- 20 a year, for a hand-posed crab controller lying on its back. This is the belly: it covers the controller board and guides four legs.
- Datum: desk z = 0.3, centre x = y = 0, front +y.
- Dome shell: rim at z = 27, y = −62 to 60. Its five lugs, 8 wide, rise to z = 37 with outer faces at y = 55.4 (x = ±20), y = −57.8 (x = −5), x = ±49.8 (y = −4); 2.9 mm screws enter them at z = 32.5, heads 5.5 × 2.4.
- Arduino Mega: solder side z = 50, joints 1.8 high, holes (−24.1, −39.5), (24.1, −38.3), (24.1, 36.7), (−24.1, 43.0), screws 2.2 × 6.5. USB plug 11.5 × 10.5 at x = 11.4, z = 43, from the rear.
- Leg hubs at (±33, ±28): 11 mm to z = 43, then 8.6 mm to z = 48.7. A block 10 wide reaches 11 outward, top z = 43. Arms: z = 28.5 to 43.5. Each hub sits on its swing sensor's shaft. On the arm's waist side, an ear for wires, 7 mm out from the hub's axis and 14.5 mm long, reaches up to z = 40.4, and the lift sensor farther out to z = 40.9; the stops must clear both.
- Stop swing, counted from sideways toward the nearer end, at −24° and 57° in front, −4° and 57° behind, against 1.14 N m.
- Hand load 100 N.

The legs need wide openings, yet a 100 N hand has to reach the dome. I cut four windows up to z = 44.4 and keep two end walls, 51 mm wide, and a 13 mm tab at each side. PLA printed belly down on supports lets bosses and clips grow upright, and needs no tooling.

Over each hub hangs a pad with an 8.9 mm socket for the 8.6 mm cap, so the leg's tilt goes into the shell. It leaves 0.8 mm above hub and cap, so closing doesn't clamp them. Two horns, 6 mm thick, hang from each pad to z = 41.2 and overlap the block by 1.8 mm. They touch it from 3.5 to 11 mm out, so 1.14 N m gives about 157 N and 12 MPa.

The board's 7 mm bosses narrow to 5 mm for their last 2.5 mm, to stand between solder joints. Four tapered clips hold the board while its screws go in. The closing screws' heads sink into 6.2 mm recesses, with pads behind them. The rear recess is only 2 mm deep, so its 2.4 mm head stands 0.4 mm proud. The plug gets a 13 × 12 mm opening.

The part in CadQuery (millimetres):

```python
"""Bottom shell."""

import math
import cadquery as cq

HIP_Z = 36  # the plane of the hip links
SWING_X, SWING_Y = 33, 28  # the four upright axes
LEGS = {"A": (-1, 1, 29, -10, 66), "B": (1, 1, 28, -20, 66), "C": (-1, -1, 31, -42, 50), "D": (1, -1, 26, -43, 41)}
SWING_STOPS = {1: (-24, 57), -1: (-4, 57)}  # front and rear: where the belly stops a hip link, off the sideways line
WALL = 2
REAR_Y, FRONT_Y = -62, 60
SEAM_Z, WINDOW_Z = 27, 44.4  # the dome's rim and the belly's edge; the legs swing between them
EDGE_Z = 46  # where the belly's ledge turns down
BELLY_ROWS = [(51, 1, 25, 30.5, 47.5, 33.5, 35), (56.5, 1.6, 25, 33, 49, 40.5, 43), (59, 1.8, 25, 35.5, 49.5, 45, 48), (60, 1.2, 26, 38, 50, 47.5, 52),
              (60, 0.5, 27, 40, 50.5, 49, 55), (60, 0, 28, 41.5, 51, 50, 56.5), (60, 0, 28, 42, 51.5, 50, 57), (60, 0, 28, 41.5, 52, 49, 55),
              (60, 0, 27, 40, 52, 47.5, 52), (60, 0, 26, 38, 52, 44, 48), (59.5, 0, 25, 36, 51.5, 41.5, 45), (57, 0, 24, 34, 50.5, 39.5, 42),
              (52, 0, 22, 32, 48.5, 37.5, 40)]
BELLY_CREASES = (5, 7)  # the points of its section at the crease and at the edge
TAB_Y, TAB_WIDTH, TAB_INNER_X = -4, 13, 50  # the belly's two side tabs
END_WALL_HALF, WINDOW_R, LIP_LAND = 25.5, 6, 0.6
SOCKET_PLAY, SOCKET_MOUTH_D, SOCKET_D = 0.3, 11.4, 12.2  # the belly's bearing over each hub
HORN_Z, HORN_T, HORN_ROOT, HORN_REACH, HORN_INNER_X = 41.2, 6, 2, 12, 28  # its two stops hang clear of the lift sensor and of the Mega
END_PLAY = 0.8  # over a hip link's hub and cap, so that the shells close without bearing on it
SCREW_HEAD_H = 2.4
SCREW_CLEAR = 3.5
SMALL_SCREW_L = 6.5
SMALL_PILOT = 1.7
SHELL_SCREW_Z, FRONT_SCREW_X, HEAD_RECESS_D = 32.5, 20, 6.2
REAR_SCREW_X = -5  # beside the USB opening
LUG_WIDTH = 8
LUG_DEPTH = 9
LUG_PLAY = 0.2
BOSS_D, PILOT_SPARE = 7, 1
NECK_D, NECK_HEIGHT = 5, 2.5  # the Mega's bosses end in a neck that stands between its solder joints
SHAFT_END = 30
LEAD_IN = 0.4
HUB_TOP = 7
HUB_D = 11
CAP_D = 8.6
CAP_T = 0.8
STOP_WIDTH = 10
BOARD_T = 1.6
BOARD_Z = 16
BOARD_TOP = BOARD_Z + BOARD_T
MEGA_WIDTH = 53.34
MEGA_T = 1.6
MEGA_Y, MEGA_Z = -53.5, 50  # its rear edge and its solder side
MEGA_SCREWS = [(13.97, 2.54), (15.24, 50.8), (90.17, 50.8), (96.52, 2.54)]
USB_AT = 38.1
USB_HEIGHT = 10.9
GRIP_WIDTH, GRIP_HEIGHT, GRIP_PLAY = 11.5, 10.5, 0.75  # the grip of a USB type B plug
CLIP_Y, CLIP_ROOT, CLIP_TIP, CLIP_T, CLIP_BARB, CLIP_PLAY, CLIP_FLARE = 12, 14, 3, 0.9, 0.4, 0.1, 0.8
BOTTOM = (True, True, False)


def cos(degrees):
    return math.cos(math.radians(degrees))


def sin(degrees):
    return math.sin(math.radians(degrees))


def hand(leg):
    """+1 for legs B and C, -1 for their mirror images A and D."""
    return LEGS[leg][0] * LEGS[leg][1]


def hip_place(leg, swing=None):
    """A hip link as drawn, or at another swing off the sideways line."""
    side, end, swing = *LEGS[leg][:2], LEGS[leg][2] if swing is None else swing
    return cq.Plane((side * SWING_X, end * SWING_Y, HIP_Z), (side * cos(swing), end * sin(swing), 0), (0, 0, 1))


def at(place, x=0, y=0, z=0):
    return place.toWorldCoords((x, y, z))


def facing(point, way):
    return cq.Plane(point, normal=way)


MEGA = cq.Plane((-MEGA_WIDTH / 2, MEGA_Y, MEGA_Z), (0, 1, 0), (0, 0, -1))
USB_X = USB_AT - MEGA_WIDTH / 2
SHELL_SCREWS = [*(facing((x * FRONT_SCREW_X, FRONT_Y - SCREW_HEAD_H, SHELL_SCREW_Z), (0, 1, 0)) for x in (-1, 1)),
                facing((REAR_SCREW_X, REAR_Y + WALL, SHELL_SCREW_Z), (0, -1, 0)),
                *(facing((x * (TAB_INNER_X + WALL), TAB_Y, SHELL_SCREW_Z), (x, 0, 0)) for x in (-1, 1))]


def finer(halves):
    """Half sections with one more between each two, on smooth curves."""
    rows = [[cq.Vector(*point) for point in half] for half in halves]
    rows = [[(a - b) * 3 + c for a, b, c in zip(*rows[:3])], *rows, [(c - b) * 3 + a for a, b, c in zip(*rows[-3:])]]
    out = [halves[0]]
    for k in range(len(halves) - 1):
        out += [[(((b + c) * 9 - a - d) * (1 / 16)).toTuple()[:2] for a, b, c, d in zip(*rows[k:k + 4])], halves[k + 1]]
    return out


def row_y(halves, i):
    return REAR_Y + (FRONT_Y - REAR_Y) * i / (len(halves) - 1)


def inset(halves, wall, way):
    """Half sections moved inward by a wall. way: +1 if the shell opens toward +z. The last point goes 1 past the seam."""
    out = []
    for i, half in enumerate(halves):
        before, after, row = max(i - 1, 0), min(i + 1, len(halves) - 1), []
        points = [cq.Vector(*point) for point in half]
        for k, point in enumerate(points):
            across = (points[k + 1] - point).normalized() if k < len(half) - 1 else cq.Vector(0, 0)
            across = (across + (point - points[k - 1]).normalized()).normalized() if k else cq.Vector(1, 0)
            inward = cq.Vector(-across.y, across.x) * way
            slope = (cq.Vector(*halves[after][k]) - cq.Vector(*halves[before][k])).dot(inward) / (row_y(halves, after) - row_y(halves, before))
            row.append((point + inward * (wall * math.hypot(1, slope))).toTuple()[:2])
        out.append([*row[:-1], (row[-1][0], SEAM_Z + way)])
    return out


def shell_body(halves, creases=()):
    """A solid through half sections (x, z), at even steps from rear to front, mirrored about x = 0 and flat at the seam."""
    halves = finer(finer(halves))
    ends, waist = [0, *creases, len(halves[0]) - 1], halves[len(halves) // 2]
    run = [0]
    for a, b in zip(waist, waist[1:]):
        run.append(run[-1] + math.dist(a, b))
    sections = []
    for i, half in enumerate(halves):
        y = row_y(halves, i)
        edges = [cq.Edge.makeSpline([cq.Vector(side * x, y, z) for x, z in half[a:b + 1]], parameters=run[a:b + 1])
                 for side in (1, -1) for a, b in zip(ends, ends[1:])]
        x, z = half[-1]
        edges.append(cq.Edge.makeLine(cq.Vector(x, y, z), cq.Vector(-x, y, z)))
        sections.append(cq.Wire.assembleEdges(edges))
    return cq.Workplane(obj=cq.Solid.makeLoft(sections))


def belly_halves():
    return [[(0, floor - groove), (0.35 * flat, floor - 0.25 * groove), (0.7 * flat, floor - 0.1), (flat, floor - 0.9),
             (flat + 0.6 * (cx - flat), floor - 0.5 * (floor - cz)), (cx, cz), (cx + 0.55 * (edge - cx), cz - 0.35 * (cz - EDGE_Z)), (edge, EDGE_Z),
             (edge + 0.25 * (seam - edge) + 0.3, EDGE_Z - 3), (edge + 0.68 * (seam - edge) + 0.3, HIP_Z - 1), (seam, SEAM_Z)]
            for floor, groove, flat, cx, cz, edge, seam in BELLY_ROWS]


def between_end_walls(room):
    """Trims the room of a shell so that its two end walls stay."""
    size = 2 * FRONT_Y
    return room.intersect(cq.Workplane(origin=(0, REAR_Y + WALL, 0)).box(size, FRONT_Y - REAR_Y - 2 * WALL, size, centered=(True, False, False)))


def lug_footprint(screw, depth=LUG_DEPTH):
    """Plan of the block in which a shell screw bites, on z = 0."""
    middle = at(screw, z=-WALL - LUG_PLAY - depth / 2)
    return cq.Plane((middle.x, middle.y, 0), screw.zDir, (0, 0, 1))


def turned(*profile):
    """A solid of revolution about z, from its profile (r, z)."""
    return cq.Workplane("XZ").polyline(profile).close().revolve(360, (0, 0, 0), (0, 1, 0))


def bore(d, length, lead_in=LEAD_IN):
    """A hole from a face along -z, with a lead-in."""
    return turned((0, 0), (d / 2 + lead_in, 0), (d / 2, -lead_in), (d / 2, -length), (0, -length))


def at_mega_screws(part):
    return cq.Workplane(MEGA).pushPoints(MEGA_SCREWS).eachpoint(lambda loc: part.val().moved(loc), True)


MEGA_PILOT_DEPTH = SMALL_SCREW_L - MEGA_T + PILOT_SPARE
CAP_TOP = BOARD_TOP + SHAFT_END + SOCKET_PLAY + CAP_T - HIP_Z  # over the plane of the hip links
SOCKET_Z = HIP_Z + HUB_TOP + END_PLAY


def hip_guides():
    """Over each hub a pad, with a socket that takes the leg's tilt off the swing sensor and two horns that end its swing"""
    top, floor_z, bore_r = MEGA_Z + 2 * BOSS_D, HIP_Z + CAP_TOP + END_PLAY, (CAP_D + SOCKET_PLAY) / 2
    face, back = STOP_WIDTH / 2, STOP_WIDTH / 2 + HORN_T
    horn = [(HORN_ROOT, face), (HORN_ROOT, back), (HORN_REACH, back), (HORN_REACH, face)]  # beside a hip link that lies at its stop
    guides = cq.Workplane()
    for leg in "BD":
        inner, outer = ([at(hip_place(leg, swing), x, way * y).toTuple()[:2] for x, y in horn]
                        for swing, way in zip(SWING_STOPS[LEGS[leg][1]], (-hand(leg), hand(leg))))
        for corners, z in ((inner, HORN_Z), (outer, HORN_Z), ([*inner[1:], *outer[:0:-1]], SOCKET_Z)):
            guides = guides.union(cq.Workplane(origin=(0, 0, z)).polyline(corners).close().extrude(top - z))
    size = 2 * FRONT_Y
    guides = guides.intersect(cq.Workplane(origin=(HORN_INNER_X, 0, 0)).box(size, 2 * size, size, centered=(False, True, False)))
    hub = cq.Workplane().circle(HUB_D / 2 + 2 * SOCKET_PLAY).extrude(SOCKET_Z)
    # the taper leads the Mega's edge in
    socket = turned((0, SOCKET_Z), (SOCKET_MOUTH_D / 2, SOCKET_Z), (SOCKET_D / 2, MEGA_Z), (SOCKET_D / 2, top), (0, top))
    hollow = turned((0, SOCKET_Z), (bore_r + LEAD_IN, SOCKET_Z), (bore_r, SOCKET_Z + LEAD_IN), (bore_r, floor_z), (0, floor_z))
    for y in (-SWING_Y, SWING_Y):
        axis = (SWING_X, y, 0)
        guides = guides.cut(hub.translate(axis)).union(socket.translate(axis)).cut(hollow.translate(axis))
    return guides.mirror("YZ", union=True)


outside, inside = shell_body(belly_halves(), creases=BELLY_CREASES), shell_body(inset(belly_halves(), WALL, -1), creases=BELLY_CREASES)
guides, reach = hip_guides(), 2 * (FRONT_Y - REAR_Y) / 3
windows = (
    cq.Workplane(origin=(0, TAB_Y, 0))
    .rarray(2 * END_WALL_HALF + reach, TAB_WIDTH + reach, 2, 2)
    .box(reach, reach, WINDOW_Z, centered=BOTTOM)
    .edges()
    .fillet(WINDOW_R)
)
# the windows' lips end in an upright land, so that no sharp edge meets a wire or a finger
land_z = WINDOW_Z + LIP_LAND
land = (
    cq.Workplane(obj=outside.val().intersect(cq.Face.makePlane(2 * reach, 2 * reach, (0, 0, land_z), (0, 0, 1))))
    .translate((0, 0, -land_z))
    .wires()
    .toPending()
    .extrude(2 * land_z, combine=False)
)
lips = windows.translate((0, 0, 2 * LIP_LAND)).cut(land)
# a pair of clips for the Mega's long edges; they taper to spread their strain, both faces of a barb are ramps, and the tips flare
clip_x, barb_x, catch_z = MEGA_WIDTH / 2 + CLIP_PLAY, MEGA_WIDTH / 2 - CLIP_BARB, MEGA_Z - MEGA_T - CLIP_BARB
root_z, tip_z = MEGA_Z + BOSS_D + 1, catch_z - 3
clips = (
    cq.Workplane("XZ", origin=(0, CLIP_ROOT / 2, 0))
    .polyline([(clip_x, root_z), (clip_x, catch_z + clip_x - barb_x), (barb_x, catch_z), (barb_x, catch_z - 0.3), (clip_x + CLIP_FLARE, tip_z),
               (clip_x + CLIP_FLARE + CLIP_T, tip_z), (clip_x + CLIP_T, catch_z - 1), (clip_x + CLIP_T, root_z)])
    .close()
    .extrude(CLIP_ROOT)
    .intersect(
        cq.Workplane("YZ")
        .polyline([(-CLIP_TIP / 2, tip_z), (CLIP_TIP / 2, tip_z), (CLIP_TIP / 2, catch_z), (CLIP_ROOT / 2, root_z), (-CLIP_ROOT / 2, root_z),
                   (-CLIP_TIP / 2, catch_z)])
        .close()
        .extrude(MEGA_WIDTH)
    )
    .mirror("YZ", union=True)
)
boss = turned((0, 0), (NECK_D / 2, 0), (NECK_D / 2, -NECK_HEIGHT), (BOSS_D / 2, (NECK_D - BOSS_D) / 2 - NECK_HEIGHT), (BOSS_D / 2, -2 * BOSS_D),
              (0, -2 * BOSS_D))
room = between_end_walls(inside).cut(guides)
# bosses from the belly's floor to the Mega's solder side
room = room.cut(at_mega_screws(boss))
for y in (-CLIP_Y, CLIP_Y):
    room = room.cut(clips.translate((0, y, 0)))
# pads behind the sunk screw heads
for screw in SHELL_SCREWS:
    room = room.cut(
        cq.Workplane(lug_footprint(screw, 0))
        .center(LUG_PLAY, 0)
        .box(LUG_DEPTH, LUG_WIDTH + WALL, MEGA_Z + BOSS_D, centered=(False, True, False))
    )
# a window for each leg and its wires leaves the two end walls, the two side tabs and the hips' guides
openings = windows.cut(guides)
shell = outside.cut(room).cut(openings).cut(lips)
# opening for the USB type B plug
shell = shell.cut(
    cq.Workplane(origin=(USB_X, REAR_Y, MEGA_Z - MEGA_T - USB_HEIGHT / 2))
    .box(GRIP_WIDTH + 2 * GRIP_PLAY, 2 * WALL, GRIP_HEIGHT + 2 * GRIP_PLAY)
    .edges("|Y")
    .fillet(2.5)
)
shell = shell.cut(at_mega_screws(bore(SMALL_PILOT, MEGA_PILOT_DEPTH)))
for screw in SHELL_SCREWS:
    shell = shell.cut(cq.Workplane(screw).circle(SCREW_CLEAR / 2).extrude(1.5 * WALL, both=True))
    shell = shell.cut(cq.Workplane(screw).circle(HEAD_RECESS_D / 2).extrude(3 * WALL))

result = shell
```
